A palm-sized quadcopter needs a removable cover that looks like a bus and protects its battery. Origin: board top, midway between the rotors; x right as seen from the front, y rearward, z up, in mm.

- Board, 1.0 thick: rear side edges at x ±7.5, with ears out to ±7.8, 1.6 long at the tip, at y 10.8. In front, edges at y -8.3 between x ±6.9 and ±8.4 are free underneath.
- Battery: 12 wide, up to z 7.05, y -8.5 to 8, with a 10 wide head to y 11.5 and leads out to x ±6, y 12.5; leave room for swelling.
- Aerial hoop: x ±4.75, up to z 5.9, y -11.9 to -10.6.
- Charging socket: 7.65 wide, 3.4 high, mouth at y 14; the plug enters from behind.
- Propellers, Ø30 at (±17.5, ±17.5), sweep above z 11.3.
- Landing shock: 50 g. No rattle, no loose fasteners.
- Yearly need: 100,000.

At 100,000 a year a moulded ABS shell carries the bus shape and its own fastenings. The wall is 1.1 mm, and the roof pads are cored from inside. The highest point is about z 9.65, more than 1.5 mm below the blades.

Two stiff toes reach 0.6 mm under the front edges. Behind, two stirrups have eyes 2.2 mm long and 1.15 mm deep for the ears. Their inner faces stand at x ±7.35: they spread 0.45 mm to pass the ears, then rest sprung by 0.15 mm on the board's edges, which stops rattle.

The tail opening is 8.2 mm wide for the socket. It is 6.5 mm high, well above the socket, and open at the rim, so the flanks can spring apart with the stirrups.

Three windows a side make it read as a bus. They face straight sideways, so one slide forms them together with the stirrup's eye.

The model, in FreeCAD:

```python
"""Canopy. Hooked on nose down by its toes, then pressed down at the tail. A pinch on its sides only closes the stirrups; they are prised outward to open it."""

import math

import FreeCAD as App
import Part
from FreeCAD import Vector

ROTOR_PITCH = 35
ROTOR_XY = ROTOR_PITCH / 2
HEIGHT = 24.5
DRAFT = 1
DECK_HALF = 7.5
EAR_Y = 10.8
SLIDE_DRAFT = 3
CANOPY_WALL = 1.1
SCREEN_LEAN, CORNER_INSET = 0.02, 0.8  # keep the wall even behind the leaning windscreen
CANOPY_ROWS = [(0, 8.4, -14.9, -11.9, 14.4), (3, 8.2, -14.3, -11.4, 14.2), (6, 7.9, -13.0, -10.4, 13.9), (10, 7.3, -10.3, -8.2, 13.4)]
NOSE_NARROWS, TAIL_NARROWS = 0.25, 0.1
NOSE_CORNER_R, TAIL_CORNER_R, ROOF_EDGE_R = 1.7, 1.8, 1.4
ROOF_ARC = [(-16, 8.6), (-2, 9.4), (16, 8.3)]  # y, height
BOSS_H, BOSS_FLARE, BOSS_CORNER_R, BOSS_TAPER, BOSS_EDGE_R = 0.8, 0.5, 0.9, 28, 0.4
PANEL_W, PANEL_FRONT, PANEL_REAR, PANEL_TOP, PANEL_SLOPE = 8.4, -2.5, 7.3, 9.65, 2
PAD_X, PAD_W, PAD_L = 2.25, 2.9, 2.1
PADS = [(side * PAD_X, y, top) for y, top in ((-6.9, 9.65), (9.9, 9.45)) for side in (-1, 1)]
DIMPLE_W, DIMPLE_L = 2.6, 1.8  # core the pads out from inside
ROOF_SLOT_X, ROOF_SLOT_Y, ROOF_SLOT_W, ROOF_SLOT_L = 2.05, 0.8, 2.0, 7.8
WINDOW_X, WINDOW_Y, WINDOW_Z, WINDOW_PITCH, WINDOW_L, WINDOW_H, WINDOW_R = 6, 1.7, 4.4, 6.7, 5.4, 4.6, 1.9
HOOK_GAP = 1.15  # from the rim to what catches under the board
TOE_X, TOE_W, TOE_T, TOE_HEEL, TOE_BACK, TOE_TIP = 7.2, 1.05, 1.25, -10.5, -8.5, -7.7  # two stiff toes under the front arms' roots
TOE_RAKE, TOE_LEAD_L, TOE_LEAD_H = 0.6, 0.3, 0.2
STIRRUP_W, STIRRUP_T, STIRRUP_EYE, STIRRUP_BAR = 4.2, 1.1, 2.2, 1.6
STIRRUP_PINCH, STIRRUP_LAND, STIRRUP_TIP = 0.15, 0.6, 0.4  # each stays sprung against the deck's edge, so the canopy can't rattle
STIRRUP_X = DECK_HALF - STIRRUP_PINCH
PORT_W, PORT_H, PORT_R = 8.2, 6.5, 1.5  # opening in the tail for the charging socket, tall so that the flanks spring apart with the stirrups
SOCKET_AT = (0, 11.4)
SOCKET_L = 4.2


def arc(a, b, c):
    return Part.Arc(a, b, c).toShape()


def prism(points, direction):
    """A closed polygon, extruded."""
    return Part.Face(Part.makePolygon(points + points[:1])).extrude(direction)


def rounded_rectangle(width, length, radius, z):
    """A wire centred on the z axis."""
    x, y = width / 2 - radius, length / 2 - radius
    corners = [Part.makeCircle(radius, Vector(sx * x, sy * y, z), Vector(0, 0, 1), start, start + 90)
               for sx, sy, start in ((1, 1, 0), (-1, 1, 90), (-1, -1, 180), (1, -1, 270))]
    edges = []
    for corner, following in zip(corners, corners[1:] + corners[:1]):
        edges += [corner, Part.makeLine(corner.Vertexes[-1].Point, following.Vertexes[0].Point)]
    return Part.Wire(edges)


def slot(length, width, z):
    """A wire centred on the z axis, long in x."""
    r = width / 2
    x = length / 2 - r
    return Part.Wire([
        arc(Vector(x, -r, z), Vector(x + r, 0, z), Vector(x, r, z)),
        Part.makeLine(Vector(x, r, z), Vector(-x, r, z)),
        arc(Vector(-x, r, z), Vector(-x - r, 0, z), Vector(-x, -r, z)),
        Part.makeLine(Vector(-x, -r, z), Vector(x, -r, z)),
    ])


def tapered_block(width, length, radius, height, taper):
    """A rounded rectangle that rises from z = 0 and narrows by the taper."""
    inset = height * math.tan(math.radians(taper))
    top = rounded_rectangle(width - 2 * inset, length - 2 * inset, radius - inset, height)
    return Part.makeLoft([rounded_rectangle(width, length, radius, 0), top], True, True)


def tapered_slot(length, width, height, taper):
    """A slot that rises from z = 0 and narrows by the taper."""
    inset = height * math.tan(math.radians(taper))
    return Part.makeLoft([slot(length, width, 0), slot(length - 2 * inset, width - 2 * inset, height)], True, True)


def canopy_plan(z, half, nose, corner, tail, wall):
    """The outline at one height, with its corners rounded."""
    lean = wall * (1 + SCREEN_LEAN * z)
    front = Vector(half - wall - NOSE_NARROWS, corner + CORNER_INSET * lean, z)
    middle = Vector(half - wall, WINDOW_Y, z)
    rear = Vector(half - wall - TAIL_NARROWS, tail - wall, z)
    nose_tip = Vector(0, nose + lean, z)
    flank = Part.Circle(front, middle, rear)
    screen = Part.Circle(Vector(-front.x, front.y, z), nose_tip, front)
    f, n = flank.Center, screen.Center

    # nose corner, tangent to the flank and the windscreen
    r = NOSE_CORNER_R - wall
    to_flank, to_screen = flank.Radius - r, screen.Radius - r
    d = n - f
    along = (to_flank ** 2 - to_screen ** 2 + d.Length ** 2) / (2 * d.Length)
    across = math.sqrt(to_flank ** 2 - along ** 2)
    c = f + d * (along / d.Length) + d.cross(Vector(0, 0, 1)) * (across / d.Length)
    nose_start = n + (c - n) * (screen.Radius / to_screen)
    nose_end = f + (c - f) * (flank.Radius / to_flank)
    bisector = nose_start + nose_end - c * 2
    nose_mid = c + bisector * (r / bisector.Length)

    # tail corner, tangent to the flank and the straight tail
    r = TAIL_CORNER_R - wall
    to_flank = flank.Radius - r
    y = tail - wall - r
    c = Vector(f.x + math.sqrt(to_flank ** 2 - (y - f.y) ** 2), y, z)
    tail_start = f + (c - f) * (flank.Radius / to_flank)
    tail_end = Vector(c.x, tail - wall, z)
    bisector = tail_start + tail_end - c * 2
    tail_mid = c + bisector * (r / bisector.Length)

    right = [nose_start, nose_mid, nose_end, middle, tail_start, tail_mid, tail_end]
    left = [Vector(-p.x, p.y, p.z) for p in reversed(right)]
    edges = [arc(*right[i:i + 3]) for i in (0, 2, 4)]
    edges.append(Part.makeLine(right[-1], left[0]))
    edges += [arc(*left[i:i + 3]) for i in (0, 2, 4)]
    edges.append(arc(left[-1], nose_tip, right[0]))
    return Part.Wire(edges)


def canopy_body(wall=0.0):
    """The bus's outer form, or with a wall the room inside it."""
    body = Part.makeLoft([canopy_plan(*row, wall) for row in CANOPY_ROWS], True, False, False, 8)
    roof = [Vector(-ROTOR_XY, y, z - wall) for y, z in ROOF_ARC]
    above = Part.makePolygon([roof[2], Vector(-ROTOR_XY, roof[2].y, HEIGHT), Vector(-ROTOR_XY, roof[0].y, HEIGHT), roof[0]])
    profile = Part.Face(Part.Wire([arc(*roof)] + above.Edges))
    body = body.cut(profile.extrude(Vector(2 * ROTOR_XY, 0, 0)))
    top = max(body.Faces, key=lambda face: face.CenterOfMass.z)
    return body.makeFillet(ROOF_EDGE_R - wall, top.Edges)


def roof_boss(width, length):
    """A soft-edged pad that hangs under z = 0."""
    boss = tapered_block(width + BOSS_FLARE, length + BOSS_FLARE, BOSS_CORNER_R, BOSS_H, BOSS_TAPER)
    boss = boss.translated(Vector(0, 0, -BOSS_H))
    return boss.makeFillet(BOSS_EDGE_R, [e for e in boss.Edges if e.CenterOfMass.z > -1e-4])


def canopy_windows():
    """The three windows of the +x side, as the pins that form them."""
    pin = tapered_block(WINDOW_L, WINDOW_H, WINDOW_R, ROTOR_XY, -DRAFT)
    outward = App.Rotation(Vector(1, 1, 1), 120)  # x to y, y to z, z to x
    return [pin.transformed(App.Placement(Vector(WINDOW_X, WINDOW_Y + i * WINDOW_PITCH, WINDOW_Z), outward).toMatrix())
            for i in (-1, 0, 1)]


def roof_slots():
    """The two slots in the roof, as the pins that form them."""
    pin = tapered_slot(ROOF_SLOT_L, ROOF_SLOT_W, 3 * CANOPY_WALL, -2 * DRAFT)
    pin = pin.rotated(Vector(0, 0, 0), Vector(0, 0, 1), 90)
    return [pin.translated(Vector(side * ROOF_SLOT_X, ROOF_SLOT_Y, ROOF_ARC[1][1] - 2 * CANOPY_WALL)) for side in (-1, 1)]


def canopy_skin():
    """The outer form with the roof's panel, pads and slots."""
    slope = App.Placement(Vector(0, PANEL_REAR, PANEL_TOP), App.Rotation(Vector(1, 0, 0), PANEL_SLOPE))
    centre = App.Placement(Vector(0, (PANEL_FRONT - PANEL_REAR) / 2, 0), App.Rotation())
    panel = roof_boss(PANEL_W, PANEL_REAR - PANEL_FRONT).transformed((slope * centre).toMatrix())
    pad = roof_boss(PAD_W, PAD_L)
    skin = canopy_body().fuse(panel)
    skin = skin.fuse([pad.translated(Vector(*at)) for at in PADS])
    return skin.cut(roof_slots())


def canopy_room():
    """What the core forms: the inside, with a dimple under each roof pad."""
    dimple = tapered_slot(DIMPLE_W, DIMPLE_L, BOSS_H, BOSS_TAPER)
    return canopy_body(CANOPY_WALL).fuse([dimple.translated(Vector(x, y, top - CANOPY_WALL - BOSS_H)) for x, y, top in PADS])


def canopy_port():
    """The opening for the charging socket, open to the rim."""
    low = PORT_W / 2
    high = low - PORT_H * math.tan(math.radians(SLIDE_DRAFT))
    y = SOCKET_AT[1]
    port = prism([Vector(-low, y, 0), Vector(low, y, 0), Vector(high, y, PORT_H), Vector(-high, y, PORT_H)], Vector(0, SOCKET_L, 0))
    corners = [e for e in port.Edges if abs(e.CenterOfMass.z - PORT_H) < 1e-4 and abs(e.Length - SOCKET_L) < 1e-4]
    return port.makeFillet(PORT_R, corners)


def canopy_legs():
    """Two toes in front, and two stirrups behind that pass outside the deck and snap inward over its ears."""
    sole, outer, tip = -HOOK_GAP - TOE_T, STIRRUP_X + STIRRUP_T, -HOOK_GAP - STIRRUP_BAR
    toe = prism([Vector(TOE_X, y, z) for y, z in (
        (TOE_HEEL, 0), (TOE_HEEL + TOE_RAKE, sole), (TOE_TIP, sole), (TOE_TIP, -HOOK_GAP - TOE_LEAD_H),
        (TOE_TIP - TOE_LEAD_L, -HOOK_GAP), (TOE_BACK, -HOOK_GAP), (TOE_BACK, 0))], Vector(TOE_W, 0, 0))
    stirrup = prism([Vector(x, EAR_Y - STIRRUP_W / 2, z) for x, z in (
        (STIRRUP_X, 0), (STIRRUP_X, -HOOK_GAP - STIRRUP_LAND), (outer - STIRRUP_TIP, tip), (outer, tip), (outer, 0))],
        Vector(0, STIRRUP_W, 0))
    eye = Part.makeBox(3 * STIRRUP_T, STIRRUP_EYE, HOOK_GAP,
                       Vector(outer - 1.5 * STIRRUP_T, EAR_Y - STIRRUP_EYE / 2, -HOOK_GAP))
    legs = [toe, stirrup.cut(eye)]
    return legs + [leg.mirror(Vector(0, 0, 0), Vector(1, 0, 0)) for leg in legs]


windows = canopy_windows()
canopy = canopy_skin().cut(canopy_room())
canopy = canopy.cut(windows)
canopy = canopy.cut([pin.rotated(Vector(0, WINDOW_Y, 0), Vector(0, 0, 1), 180) for pin in windows])
canopy = canopy.cut(canopy_port())
canopy = canopy.fuse(canopy_legs())

result = canopy
Part.show(result)
```
